One fixed axle a year is wanted for the line roller over a floating turbine's mooring. It passes through two blocks, each 160 mm long and bored 48.5 mm, whose inner faces stand 270 mm apart and whose outer faces stand 590 mm apart. Between them runs a plastic roller 268 mm long with a 48.5 mm bore. An M12 screw crosses one block 50 mm in from its outer face and has to keep the axle from turning or creeping out. The line loads the roller with 35 kN. Salt spray reaches everything, and the axle must still pull out by hand tools after years, when the roller is changed.

An axle that rusts into its blocks can't be drawn, and paint would wear off under the roller. That points to stainless 316. The blocks are of painted structural steel, and their bores can still rust and grip the axle, so it goes in with waterproof grease. Bright bar of 47.625 mm already has the finish that a slow plastic roller needs, so it is only faced, chamfered, drilled and tapped. It leaves 0.9 mm in the 48.5 mm bores.

The roller spreads the load over the 270 mm gap. The bending moment is 35 kN × 0.27 m / 8 = 1.2 kN m, which is about 110 MPa in this bar.

At 590 mm long it ends flush with the blocks' outer faces. A 13.5 mm cross hole, 50 mm from one end, takes the M12 screw, and 1 mm chamfers help it through the three bores.

Flush and plain, the ends would leave nothing to pull on until the axle had moved 70 mm. So the end beside the cross hole has an M16 drawing thread, 24 mm deep and packed with the same grease. Its core hole ends 30 mm in, and the cross hole begins at 43 mm.

With the screw out, an M16 rod of class 8.8 goes into the thread. Round it a 100 mm length of tube, 60 mm inside and 76 mm outside, stands on the block's face. A thick washer and a greased nut on the tube's outer end draw the axle: 130 N m on the nut gives about 40 kN. Both blocks are open right through, so a hammer and a 40 mm drift can help from the other end.

The cross hole's far edge lies 57 mm from its end, and the plate on the block's outer face is 13 mm thick. So once the axle has moved 70 mm, a bar through the cross hole pulls it the rest of the way.

The part in build123d (millimetres):

```python
"""Roller axle."""

from build123d import *

CLEAR = {6: 6.6, 10: 11, 12: 13.5, 16: 17.5, 20: 22, 24: 25}  # clearance holes
LEAD_IN = 1
LATCH_D = 50
AFRAME_HEAD_X = 215
BLOCK_L = 160
AXLE_BAR = 47.625
CUT = Mode.SUBTRACT


def half_section(profile):
    """The section of a turned piece, from (diameter, z) corners."""
    with BuildSketch(Plane.XZ) as section:
        Polygon(*[(d / 2, z) for d, z in profile], align=None)
    return section.sketch


def cross_pinned(profile, keeper):
    with BuildPart() as part:
        revolve(half_section(profile))
        with Locations(Pos(0, 0, -keeper) * Rot(0, 90, 0)):
            Cylinder(CLEAR[12] / 2, 2 * LATCH_D, mode=CUT)
    return part.part


AXLE_L = 2 * AFRAME_HEAD_X + BLOCK_L
AXLE_KEEPER = 50
DRAW_THREAD, DRAW_DEPTH = 16, 24  # the axle is drawn out by the thread in its end at z = 0
DRAW_CORE, CORE_DEPTH = 14, 30  # the core hole goes three pitches further, and stops short of the cross hole

c = 2 * LEAD_IN

result = cross_pinned([(0, -AXLE_L), (AXLE_BAR - c, -AXLE_L), (AXLE_BAR, LEAD_IN - AXLE_L), (AXLE_BAR, -LEAD_IN), (AXLE_BAR - c, 0),
                       (DRAW_THREAD, 0), (DRAW_THREAD, -DRAW_DEPTH), (DRAW_CORE, -DRAW_DEPTH), (DRAW_CORE, -CORE_DEPTH), (0, -CORE_DEPTH)], AXLE_KEEPER)
```
